Pods in a storage rack stand on pins; if one rocks or lands askew, this piece must catch its edge. It also spaces and ties the two beams of the shelf. From its centre, the beams run along x and cover y 45 to 155 on both sides. M6 screws come up through them at x ±135, y ±52.5 and reach 13 mm into the piece, and 6 mm dowels stand 8 mm out of them at x 0, y ±55. A pod's base rests 21 to 23 mm above the beams and covers the piece beyond x 90, on one or both sides; it must not touch in normal use. The neighbouring pins leave room to about x ±180. A full pod weighs 88 N. The top gets wiped, so no screws may show there. 1,800 a year, and every kilogram hangs from a ceiling.

The catching face should lie close under the pod, and the screws need depth. Plate of 19.05 mm does both: it stays 2 mm clear of the lowest pod, and takes blind M6 threads 14.5 mm deep with the top left whole. It is milled from 6061-T6 and anodised.

The outline is 320 x 345 mm, so a pod overlaps it by 70 mm, with a notch of 140 x 25 mm in each 320 mm side and three round recesses in the top.

Two pockets from below, 290 x 80 mm and 14 mm deep, save 1.75 kg a plate. They leave a 5 mm skin, a rim that bears on the beams, and a solid belt for threads and dowels.

The dowel holes are reamed to 6.02 mm, a slip fit, so the plate drops on and still sets the beams' spacing. Inside corners are rounded, 7 and 10 mm, for the cutter.

The model, in FreeCAD:

```python
"""Shelf plate."""

import math

import FreeCAD as App
import Part
from FreeCAD import Vector

THREAD_PITCH = {4: 0.7, 5: 0.8, 6: 1, 10: 1.5}
DRILL_POINT = 118
PLATE_L, PLATE_W, PLATE_T, PLATE_R = 320, 345, 19.05, 2   # 3/4 inch plate
NOTCH_L, NOTCH_W = 140, 25
NOTCH_R = 7                       # inside corners
RECESS_D, RECESS_H, RECESS_X = 78, 10, (-90, 0, 90)
POCKET_L, POCKET_W, POCKET_H, POCKET_R, POCKET_Y = 290, 80, 14, 10, 103   # lighten the plate from below
PLATE_SCREW_X, PLATE_SCREW_Y, PLATE_TAP = 135, 52.5, 14.5
PLATE_SCREWS = [(x, y) for x in (-PLATE_SCREW_X, PLATE_SCREW_X) for y in (-PLATE_SCREW_Y, PLATE_SCREW_Y)]
DOWEL_D = 6
DOWEL_FIT = 0.02
DOWEL_Y = 55
DOWEL_DEEP = 10
REAM_STOCK = 0.2
REAM_ROOM = 2
PLATE_DOWELS = [(0, -DOWEL_Y), (0, DOWEL_Y)]
DRAFT = 1


def facing(origin, way):
    """A place on a face, with z along its outward normal."""
    return App.Placement(Vector(*origin), App.Rotation(Vector(0, 0, 1), Vector(*way)))


def slope(height, angle=DRAFT):
    return height * math.tan(math.radians(angle))


def drill_depth(size, tap_depth):
    return tap_depth + 2 * THREAD_PITCH[size]


def blind_hole(size, depth, core, deep):
    """The room of a tapped or reamed hole under z = 0, with the drilled hole of radius core and the drill's point."""
    point = slope(core, 90 - DRILL_POINT / 2)
    hole = Part.makeCylinder(size / 2, depth, Vector(0, 0, -depth))
    drilled = Part.makeCylinder(core, deep - depth, Vector(0, 0, -deep))
    tip = Part.makeCone(0, core, point, Vector(0, 0, -deep - point))
    return hole.multiFuse([drilled, tip])


def blind_thread(size, depth):
    return blind_hole(size, depth, (size - THREAD_PITCH[size]) / 2, drill_depth(size, depth))


def upright_edges(shape, height):
    """The edges that run from z = 0 to the height."""
    return [e for e in shape.Edges if abs(e.CenterOfMass.z - height / 2) < 1e-6]


def rounded_box(length, width, height, radius, y):
    """A box on z = 0, centred on (0, y), with rounded upright edges."""
    box = Part.makeBox(length, width, height, Vector(-length / 2, y - width / 2, 0))
    return box.makeFillet(radius, upright_edges(box, height))


def plate_blank():
    blank = Part.makeBox(PLATE_L, PLATE_W, PLATE_T, Vector(-PLATE_L / 2, -PLATE_W / 2, 0))
    for y in (-PLATE_W / 2, PLATE_W / 2):
        blank = blank.cut(rounded_box(NOTCH_L, 2 * NOTCH_W, PLATE_T, NOTCH_R, y))
    corners = [e for e in upright_edges(blank, PLATE_T) if abs(abs(e.CenterOfMass.y) - PLATE_W / 2) < 1e-6]
    return blank.makeFillet(PLATE_R, corners)


thread = blind_thread(6, PLATE_TAP)
seat = blind_hole(DOWEL_D + DOWEL_FIT, DOWEL_DEEP, (DOWEL_D - REAM_STOCK) / 2, DOWEL_DEEP + REAM_ROOM)

plate = plate_blank()
for x in RECESS_X:
    plate = plate.cut(Part.makeCylinder(RECESS_D / 2, RECESS_H, Vector(x, 0, PLATE_T - RECESS_H)))
for y in (-POCKET_Y, POCKET_Y):
    plate = plate.cut(rounded_box(POCKET_L, POCKET_W, POCKET_H, POCKET_R, y))
for x, y in PLATE_SCREWS:
    plate = plate.cut(thread.transformed(facing((x, y, 0), (0, 0, -1)).toMatrix()))
for x, y in PLATE_DOWELS:
    plate = plate.cut(seat.transformed(facing((x, y, 0), (0, 0, -1)).toMatrix()))

result = plate
Part.show(result)
```
